- Keeps the outlet cap of a reagent dispenser from getting lost.
- The cap has a groove 10.2 mm across and 1.1 mm high. Below the groove the cap is 12.2 mm across, and above it is a 16 mm flange. The tether goes on from below.
- The other end hangs on a horizontal tube, 5 mm across. Its axis is 29.6 mm above the groove's lower edge, and the hanging point is 66.5 mm from the cap's axis, toward the bottle. The tube's end is free during assembly.
- To open, the cap is pulled 17 mm straight down and then swings aside. The tether must allow this, and must not drag on the closed cap.
- It carries only the cap's weight and the user's light handling.
- Drips of aqueous reagent and ethanol, 15 to 40 °C, steam at 121 °C.
- One per dispenser, 10,000 a year.

The length follows from opening the cap. With the cap 17 mm down, its centre is √(66.5² + 46.5²) = 81 mm from the hanging point. The strap measures about 85 mm between centres, so it is still slack.

With the cap on, that spare length has to go somewhere. The part is therefore moulded in the curve in which it hangs: level from the cap, then up through a 23 mm bend to the tube. It has no need to spring back and does not pull on the closed cap.

Silicone is soft, stands steam and stretches enough for assembly. The ring's 9.8 mm hole must pass the cap's 12.2 mm body, a stretch of 24%, and then sits 4% tight in the groove. The ring is 1 mm thick to fit the groove's 1.1 mm.

The eye has a 5.1 mm hole and turns freely on the tube, with about 2 mm of rubber round it. The strap is 2.6 × 1 mm, thin enough to bend easily when the cap swings aside.

The part in build123d (millimetres):

```python
"""Tether."""

from math import cos, radians, sin
from build123d import *

WALL = 2
PLAY = 0.2
UP = (Align.CENTER, Align.CENTER, Align.MIN)
FLOW_Z = 54
TUBE_D = 5
TIP_Y = -164.5
CAP_Z = 8
CAP_H = 19.5
CAP_FLANGE_T = 2
CAP_NECK_R = 5.1
TETHER_Y, TETHER_W, TETHER_T, TETHER_BEND, TETHER_RING_R = -98, 2.6, 1, 23, 9.6
TETHER_Z = CAP_Z + CAP_H - CAP_FLANGE_T - TETHER_T


def polar(r, angle):
    return r * cos(radians(angle)), r * sin(radians(angle))


def outline(points, plane=Plane.XZ):
    """A closed outline; a point of four numbers ends an arc that passes through its last two."""
    with BuildSketch(plane) as sketch:
        with BuildLine():
            for start, end in zip(points, points[1:] + points[:1]):
                ThreePointArc(start[:2], end[2:], end[:2]) if len(end) == 4 else Line(start[:2], end)
        make_face()
    return sketch.sketch


def strap(offset):
    """The tether's line, offset from its underside: level at the cap, and leaning 2 degrees at the eye."""
    knee, r = TETHER_Y - TIP_Y - TETHER_BEND, TETHER_BEND - offset
    (y, z), (half_y, half_z) = polar(r, -2), polar(r, -46)
    return [(0, offset), (knee, offset), (knee + y, TETHER_BEND + z, knee + half_y, TETHER_BEND + half_z)]


def eye_plane():
    return Plane((0, *strap(TETHER_T)[-1][:2]), x_dir=(1, 0, 0), z_dir=(0, *polar(1, -2)))


low, high, eye = strap(0), strap(TETHER_T), FLOW_Z - TETHER_Z
rise = eye - high[-1][1]
with BuildPart() as tether:
    Cylinder(TETHER_RING_R, TETHER_T, align=UP)
    extrude(outline([*low, high[2][:2], (*high[1], *high[2][2:]), high[0]], Plane.YZ), TETHER_W / 2, both=True)
    with BuildSketch(eye_plane()):
        Rectangle(TETHER_W, rise, align=(Align.CENTER, Align.MAX))
        with Locations((0, -rise)):
            Circle(TUBE_D / 2 + WALL)
    extrude(amount=TETHER_T)
    with Locations((0, TETHER_Y - TIP_Y, eye)):
        Cylinder(TUBE_D / 2 + 0.05, 4 * WALL, rotation=(90, 0, 0), mode=Mode.SUBTRACT)
    Cylinder(CAP_NECK_R - PLAY, 2 * WALL, mode=Mode.SUBTRACT)

result = tether.part
```
